When a user bends the knees against a load, the thighs lift and press on a pad above them. You are designing the soft part of that pad.

It sits on a plywood board, 449 × 93 mm with 17.5 mm corners. Take the board's rear face as zero; its front face is at 15 mm, where your part begins. Two steel tee nuts in the board, 110 mm either side of its middle, have 22 mm flanges that stand 1.5 mm proud of that face. A cover of 1 mm vinyl leather is pulled over it and stapled behind the board. The cover has a seam round the sides, 36 mm from datum, and the wider band below that seam should stand slightly proud.

Both thighs together push with up to 700 N, over about 120 mm of length each. The thighs slide in from the side and from the front, so nothing may dig in. The pad must spring back between users for years. We build 300 a year.

The pressure is 700 N on two patches of 120 × 90 mm, about 32 kPa. Ordinary moulded seat foam of 65 kg/m³ takes only some 5 to 10 kPa when squeezed by 40%, so 32 kPa would press it nearly flat and the thighs would feel the board. I therefore choose a firm moulded polyurethane foam, ordered by its hardness: at least 20 kPa at 40%, which probably means 100 kg/m³ or more. The full push then squeezes it by a little over half and leaves about 15 mm. Moulding gives the rounded shape directly and the same size each time, so the covers fit; cut block foam would need trimming.

The foam is 35 mm thick, from the board at 15 to the top at 50. It gives way to the 1.5 mm flanges of the tee nuts, so its back stays flat. The top is 446 × 90 mm with 16 mm corners, and its edge is rounded by 10 mm, so thighs slide in and the vinyl doesn't crease over a sharp corner.

Below the seam line the sides stand 1.5 mm further out, flush with the board. A slope 3.2 mm high leads back to the upper part, so the step shows through the cover as a soft line. Whether it keeps its spring over the years is to be tested.

The part in FreeCAD (millimetres):

```python
"""Thigh foam."""

import math

import FreeCAD as App
import Part
from FreeCAD import Vector

THIGH_HALF = 225
BOARD = 15
WELT = 1.5

length = 2 * (THIGH_HALF - 2)
width = 90
corner = 16
thick = 50
edge = 10
seam = 36


def pad_wire(grow, z):
    x = length / 2 - corner
    y = width / 2 - corner
    centres = [(x, y), (-x, y), (-x, -y), (x, -y)]
    arcs = [
        Part.makeCircle(
            corner + grow, Vector(cx, cy, z), Vector(0, 0, 1), 90 * i, 90 * (i + 1)
        )
        for i, (cx, cy) in enumerate(centres)
    ]
    edges = []
    for i, arc in enumerate(arcs):
        start = arc.Vertexes[-1].Point
        end = arcs[(i + 1) % 4].Vertexes[0].Point
        edges += [arc, Part.makeLine(start, end)]
    return Part.Wire(edges)


foot = BOARD

body = Part.Face(pad_wire(0, foot)).extrude(Vector(0, 0, thick - foot))
top_edges = [e for e in body.Edges if e.CenterOfMass.z > thick - 0.01]
body = body.makeFillet(edge, top_edges)

welt = Part.Face(pad_wire(WELT, foot)).extrude(Vector(0, 0, seam - foot))

inset = 4 * math.tan(math.radians(25))
welt_top = Part.makeLoft(
    [pad_wire(WELT, seam), pad_wire(WELT - inset, seam + 4)], True, True
)

result = body.fuse(welt).fuse(welt_top).removeSplitter()
Part.show(result)
```
